In a driven, steered axle each half shaft has a universal joint, whose cross must sit on the steering axis. Flanged bushes locate the shaft on both sides of the joint. Something is needed between each bush's flange and its seat to make up for what machining leaves.

Requirements:
- The bush's sleeve is 60.05 in diameter where it passes through, and its flange is 76.
- The seats are flat and square to the shaft, and at least 76 across.
- The nominal gap is 1 mm. The fitter must be able to set the joint's place, and then leave 0.15 to 0.3 of end float.
- The shaft's end thrust presses flange and seat together.
- Grease, and some water.
- 480 places a year.

A plain ring does this. The fitter measures the gap and picks a thickness, so the accuracy comes from rolled shim stock and not from cutting. The nominal ring is 1 thick, and the set runs in steps of 0.05. That is fine enough to land inside a float band 0.15 wide.

The outside is 76, the same as the bush's flange, so the flange is backed right to its rim. The bore is 60.5. It clears the sleeve by about 0.2 all round, so the ring drops on by hand and stays nearly central.

It is laser-cut from stainless 304. Rust would change a thickness that has been chosen to a twentieth of a millimetre, and paint or plating would add to it.

The model, in CadQuery:

```python
"""Shaft shim."""

import cadquery as cq

SHIM_T = 1
SPINDLE_BORE = 60


def ring(bore, outside, width):
    return cq.Workplane("XY").circle(outside / 2).circle(bore / 2).extrude(width)


def make_shaft_shim():  # chosen in steps of 0.05: the inner sets the joint's cross on the steering axis, the outer leaves 0.15 to 0.3 of end float
    return ring(SPINDLE_BORE + 0.5, 76, SHIM_T)


result = make_shaft_shim()
```
